A player reads three dice, of 20, 10 and 4 sides, from this spinning disc in a pocket-watch dice roller. Datum: its axis, with the result at the top.

It is pressed on a gear's key, 9 × 4 mm and 2 high, lying level, and rests on the gear's face. The gear stops it in 20 equal places, one of them exactly at the top. From that face to the cover is 2.9 mm, and a washer, 5 across and 0.8 thick, must run between them. The case wall round the disc has a radius of 36, but at the top the sleeve that guides the crown reaches in to 32.7 from the axis.

The window shows radii 10.5 to 30.6, and a pointer covers the part outside 28.8 at the top. Every number needs a flat field with at least 3.5 mm of visible height, and no dividing line may stop under the pointer. Numerals are added later.

A thumb press spins it at about 25 rad/s, and it should coast for some turns. 150 a year, indoors, up to 40 °C.

To coast, the disc wants its mass far out and well balanced. I make it 2 mm thick and 64 mm across, which covers the window with 1.4 mm to spare and stays 4 mm clear of the wall and 0.7 mm clear of the crown's sleeve, so it can't grow much. Printed solid in PLA it weighs π × 32² × 2 × 1.24 / 1000 = 8 g.

It prints face up, so the dividing lines are plain grooves in the top, 0.7 mm wide and 0.7 deep. Circles at radii 11.9, 18.2, 24.5 and 30.8 make three rings, each with 5.6 mm between grooves. At the pointer the outer ring still shows 3.95 mm.

The stops are 18° apart, so each ring's lines start 9° to one side of the pointer. All of them then fall midway between two stops, for 20, 10 and 4 cells alike.

The slot for the key goes right through, so nothing has to be bridged. It has 0.1 mm of room all round and six small ribs that bite 0.1 mm into the key. The ribs take up the scatter of a print, where a plain press fit would be loose or split the disc.

CAD program (FreeCAD, mm):

```python
"""Wheel 20."""

import FreeCAD as App
import Part
from FreeCAD import Vector

SNUG = 0.1  # pieces that are pushed into place, on each side
WHEEL_R = 32
WHEEL_T = 2
CELL_RADII = (30.8, 24.5, 18.2, 11.9)
LINE_W, LINE_DEPTH, LINE_FLOOR = 0.7, 0.7, 0.5
CELLS_20 = ((20, 9), (10, 9), (4, -9))  # cells in a ring, and a line's angle clockwise from the pointer
KEY_L, KEY_W = 9, 4  # narrower than the washer, which so keeps the wheel on
RIB_R, RIB_INSET, CRUSH = 0.6, 1.5, 0.1  # a wheel grips its gear's key by ribs, each drawn so far into it
SEAM_ANGLE = 9  # every ring has a line here, which removes the seams of the engraved circles
rings = CELLS_20

origin = Vector(0, 0, 0)
axis = Vector(0, 0, 1)

groove = [(LINE_W / 2, 0), (-LINE_W / 2, 0), (-LINE_FLOOR / 2, -LINE_DEPTH), (LINE_FLOOR / 2, -LINE_DEPTH)]

wheel = Part.makeCylinder(WHEEL_R, WHEEL_T)

# Engraved circles, and the lines between the cells; the outer lines run out through the rim
for radius in CELL_RADII:
    points = [Vector(radius + x, 0, WHEEL_T + z) for x, z in groove]
    profile = Part.Face(Part.makePolygon(points + points[:1]))
    circle = profile.revolve(origin, axis, 360)
    wheel = wheel.cut(circle.rotated(origin, axis, SEAM_ANGLE))
for (cells, first), outer, inner in zip(rings, (WHEEL_R + 1, *CELL_RADII[1:]), CELL_RADII[1:]):
    points = [Vector(inner, y, WHEEL_T + z) for y, z in groove]
    profile = Part.Face(Part.makePolygon(points + points[:1]))
    line = profile.extrude(Vector(outer - inner, 0, 0))
    lines = [line.rotated(origin, axis, 90 - first + i * 360 / cells) for i in range(cells)]
    wheel = wheel.cut(lines)

# slot for the gear's key, with crush ribs on each side
rib_x = KEY_L / 2 - RIB_INSET
rib_y = KEY_W / 2 + RIB_R - CRUSH
side_ribs = [
    Part.makeCylinder(RIB_R, WHEEL_T, Vector(x, y, 0))
    for x in (-rib_x, rib_x)
    for y in (-rib_y, rib_y)
]
end_rib = Part.makeCylinder(RIB_R, WHEEL_T, Vector(KEY_L / 2 + RIB_R - CRUSH, 0, 0))
end_ribs = [end_rib, end_rib.rotated(origin, axis, 180)]
slot_l = KEY_L + 2 * SNUG
slot_w = KEY_W + 2 * SNUG
slot = Part.makeBox(slot_l, slot_w, WHEEL_T, Vector(-slot_l / 2, -slot_w / 2, 0))
slot = slot.cut(side_ribs + end_ribs)

result = wheel.cut(slot).removeSplitter()
Part.show(result)
```
